A small lever turns the swelling of an air cell into a push at a definite spot on the forearm.

- The cell is closed by a soft film, 11 x 27 mm, running from y = -15 to 12 across the arm. The film's skin side is curved to 34 mm radius, and the lever is bonded to it.
- It pivots on solid, soft ground at y = 13.8. Two holes of 1.7 mm wait there, 6.6 mm apart along the arm and 1.4 mm deep from the film's face.
- Neighbouring levers stand at 14 mm pitch.
- The window in the cloth ends at y = 17 and -17.
- Its tip swings out about 3 mm and presses with 1 N, up to ten times a second. Held still, it bears 5 N at its middle. The skin may push it sideways.
- It touches bare skin. 200 a year.

The part must be stiff, light and kind to skin, with a curved back and tiny pegs. Printing it in PA12 powder gives all that without a tool, which 200 a year wouldn't repay, and the porous surface takes silicone adhesive well.

The finger is 4 mm wide and 1.5 mm thick and follows the film's 34 mm radius, so it can be bonded over its whole back. Its tip at y = -12 leaves 3 mm of free film to stretch. With 5 N at its middle against air spread along it, the bending moment is 5 x 25.8 / 8 = 16 N mm, about 12 MPa.

The foot is 10 mm along the arm and 3.2 mm across. Its length resists sideways rolling, its narrowness lets it rock, and neighbours stay 4 mm apart. Two 1.5 mm pegs with chamfered ends place it; at 1.2 mm high they don't bottom in the holes. The edges on the skin side are rounded to 0.6 mm.

The part in FreeCAD (millimetres):

```python
"""Rib."""

import math
import FreeCAD as App
import Part
from FreeCAD import Vector

BACK_R = 34
RIB_WIDTH, RIB_HIGH, RIB_ROUND, RIB_TIP = 4, 1.5, 0.6, -12
FOOT_Y, FOOT_LENGTH, FOOT_WIDTH, FOOT_CORNER = 13.8, 10, 3.2, 1.2
PEG_D = 1.5
PEG_HIGH = 1.2
PEG_PITCH = 6.6
PEG_LEAD = 0.3
SIDES = (1, -1)


def on_back(x, y, lift):
    """A place on the arc of the film's skin side, or lift above it; its z is the arc's normal, away from the skin."""
    turn = App.Rotation(Vector(1, 0, 0), -math.degrees(math.asin(y / (BACK_R + lift))))
    return App.Placement(Vector(x, 0, -BACK_R) + turn.multVec(Vector(0, 0, BACK_R + lift)), turn)


PEGS = [on_back(edge * PEG_PITCH / 2, FOOT_Y, 0) for edge in SIDES]


def back_cylinder(radius):
    """A cylinder along x about the centre of the back's arc."""
    cylinder = Part.makeCylinder(radius, 2 * FOOT_LENGTH, Vector(0, 0, -FOOT_LENGTH))
    cylinder.Placement = App.Placement(Vector(0, 0, -BACK_R), App.Rotation(Vector(0, 1, 0), 90))
    return cylinder


# Plan of the rib and its foot
half_width = RIB_WIDTH / 2
half_length = FOOT_LENGTH / 2
foot_low = FOOT_Y - FOOT_WIDTH / 2
foot_high = FOOT_Y + FOOT_WIDTH / 2
tip_y = RIB_TIP + half_width
z = -BACK_R / 4
c = FOOT_CORNER
m = c * (1 - math.sqrt(0.5))

edges = [
    Part.Arc(Vector(-half_width, tip_y, z), Vector(0, RIB_TIP, z), Vector(half_width, tip_y, z)).toShape(),
    Part.makeLine(Vector(half_length - c, foot_high, z), Vector(c - half_length, foot_high, z)),
]
for side in SIDES:
    rib_top = Vector(side * half_width, foot_low - c, z)
    foot_start = Vector(side * (half_width + c), foot_low, z)
    low_start = Vector(side * (half_length - c), foot_low, z)
    low_end = Vector(side * half_length, foot_low + c, z)
    high_start = Vector(side * half_length, foot_high - c, z)
    high_end = Vector(side * (half_length - c), foot_high, z)
    edges += [
        Part.makeLine(Vector(side * half_width, tip_y, z), rib_top),
        Part.Arc(rib_top, Vector(side * (half_width + m), foot_low - m, z), foot_start).toShape(),
        Part.makeLine(foot_start, low_start),
        Part.Arc(low_start, Vector(side * (half_length - m), foot_low + m, z), low_end).toShape(),
        Part.makeLine(low_end, high_start),
        Part.Arc(high_start, Vector(side * (half_length - m), foot_high - m, z), high_end).toShape(),
    ]
plan = Part.Face(Part.Wire(Part.sortEdges(edges)[0]))

rib = plan.extrude(Vector(0, 0, BACK_R / 2))
rib = rib.common(back_cylinder(BACK_R))
rib = rib.cut(back_cylinder(BACK_R - RIB_HIGH))

# Round the edges of the inner curved face
inner = [
    f for f in rib.Faces
    if isinstance(f.Surface, Part.Cylinder) and abs(f.Surface.Radius - (BACK_R - RIB_HIGH)) < 1e-4
][0]
rib = rib.makeFillet(RIB_ROUND, inner.Edges)

peg = Part.makeCylinder(PEG_D / 2, PEG_HIGH, Vector(0, 0, -PEG_LEAD))
peg = peg.fuse(Part.makeCone(PEG_D / 2, PEG_D / 2 - PEG_LEAD, PEG_LEAD, Vector(0, 0, PEG_HIGH - PEG_LEAD)))
rib = rib.multiFuse([peg.transformed(place.toMatrix()) for place in PEGS])

result = rib.removeSplitter()
Part.show(result)
```
